The machine stands on a steel frame with legs of 40 × 40 × 2 mm square tube, outer corners 3 mm. I need the piece that closes each leg's lower end and takes the levelling foot.

Datum is the leg's centre line and the frame's underside. The foot's M12 stem comes up on the centre line and reaches 30 mm above the underside. A lock nut, 18 mm across flats, is tightened against the piece from below. Frame rails meet two faces of the leg right down to the underside, so nothing may project beyond the 40 mm square. The leg can be cut shorter to suit.

Machine, stand and work weigh up to 195 kg. On an uneven floor two feet carry it all, about 960 N each. Indoor shop floor. 600 a year.

The plate has to turn a thin tube into a nut. I make it the tube's own outline, 40 × 40 mm with 3 mm corners, so it can be welded round the edge and stays clear of the rails.

The thickness comes from the thread. At 10 mm the M12 has nearly six turns of engagement. Bending is then small: 960 N in the middle of the tube's 36 mm opening, on the 28 mm of width beside the hole, gives 960 × 36 / 4 / (28 × 10² / 6) = 19 MPa.

S235 welds to the leg without special care. The blank is laser-cut, then drilled and tapped right through so the stem can pass up into the tube. It is tumbled and powder coated with the finished stand, with the thread masked. The underside stays flat for the lock nut.

The part in CadQuery (millimetres):

```python
"""Foot plate."""

import cadquery as cq

TUBE = 40
TUBE_R = 3
FOOT_PLATE_T = 10

plate = (
    cq.Workplane("XY")
    .rect(TUBE, TUBE)
    .extrude(FOOT_PLATE_T)
    .edges("|Z")
    .fillet(TUBE_R)
    .faces(">Z")
    .workplane()
    .hole(12)  # A thread at its major diameter.
)

result = plate
```
